Upright corner member of a satellite's lower box, joining two walls at right angles and passing the upper box's launch load into them. Datum: the corner where the walls' outer faces would meet; heights from the separation plane.

- Walls are 26.2 mm thick and stop 44.5 mm from the corner. The post fills the corner between them.
- M5 wall screws lie 66 mm from the corner on both walls, at heights 155 to 875 in steps of 120, and at 955 and 995.
- The post runs from 25 to 1,020 mm.
- A joint fitting 30 mm wide lies flat across the diagonal, 64.5 mm from the corner, on two M6 screws 30 and 54 mm below the top.
- The base deck's cut edge crosses the diagonal at 83 mm.
- The same section must serve an upper post with a 25 mm bevel on its outer corner.
- Launch load: about 2 kN along the post at the joint.
- Four a year.

The post needs one constant section over 995 mm, with seats for two walls and a diagonal fitting. That suits an extrusion in 6061-T6, sawn, drilled and tapped. A die is justified because the upper posts use the same section.

Two 8 mm flanges lie behind the walls and reach 80 mm from the corner. They give the M5 screws 8 mm of thread, so no nuts are needed inside a closed box. Between the wall ends the section is hollow, with walls of about 3 mm, since little load passes there. The inner diagonal face is 32 mm wide, enough for the 30 mm fitting, and about 8 mm thick for the M6 threads.

The joint's 2 kN leaves through the four close screws at 955 and 995, about 0.5 kN each. The flange tips come to 81 mm along the diagonal and clear the base deck's edge.

CAD program (FreeCAD, mm):

```python
"""Bus post. Its foot is z = 0, which lies 25 mm above the separation plane."""

import math
import FreeCAD as App
import Part
from FreeCAD import Vector

HALF = 500
SKIN, CORE = 0.61, 25  # sandwich of walls and decks
WALL = CORE + 2 * SKIN
FOOT_Z = 25
SEAM_Z = 1020
POST_FACE, POST_CHAMFER, POST_W, POST_FLANGE, POST_BACK, POST_WALL = 44, 25, 80, 8, 57, 3
POST_DEPTH = (POST_BACK + WALL + POST_FLANGE) / math.sqrt(2)  # from the body's corner to the post's inner face
SCREW_U, SCREW_PITCH, SEAM_SCREW_H = 434, 120, (25, 65)  # the walls' screws into the posts; a close pair on each side of the seam passes the module's load on
BUS_SCREW_Z = (*range(155, 900, SCREW_PITCH), *[SEAM_Z - h for h in SEAM_SCREW_H])
FIT_SCREW_H = (30, 54)
X, Y, Z = Vector(1, 0, 0), Vector(0, 1, 0), Vector(0, 0, 1)


def prism(outline, thickness):
    points = [Vector(x, y, 0) for x, y in outline]
    return Part.Face(Part.makePolygon(points + points[:1])).extrude(Z * thickness)


def post_section():
    """Outline and hollow of a corner post. The body's corner is the origin; the walls lie on the two flanges."""
    back = WALL + POST_FLANGE
    half = [(0, -POST_CHAMFER), (0, -POST_FACE), (-WALL, -POST_FACE), (-WALL, -POST_W), (-back, -POST_W), (-back, -POST_BACK)]
    hollow = [(-POST_WALL, -POST_CHAMFER - 1.5), (-POST_WALL, POST_WALL - POST_FACE), (-39, POST_WALL - POST_FACE)]
    return [side + [(y, x) for x, y in side[::-1]] for side in (half, hollow)]


def post_holes(z0, screws):
    """Tapped holes (size, mouth, way, depth) of a post that stands from z0 up to the seam."""
    inner, u = -POST_DEPTH / math.sqrt(2), SCREW_U - HALF
    holes = [(5, Vector(-WALL, u, z - z0), -X, POST_FLANGE) for z in screws] + [(5, Vector(u, -WALL, z - z0), -Y, POST_FLANGE) for z in screws]
    return holes + [(6, Vector(inner, inner, SEAM_Z - z0 - h), X + Y, 14) for h in FIT_SCREW_H]


def make_post(z0, z1, screws):
    outline, hollow = post_section()
    post = prism(outline, z1 - z0).cut(prism(hollow, z1 - z0))
    return post.cut([Part.makeCylinder(d / 2, depth, mouth, way) for d, mouth, way, depth in post_holes(z0, screws)])


result = make_post(FOOT_Z, SEAM_Z, BUS_SCREW_Z)
Part.show(result)
```
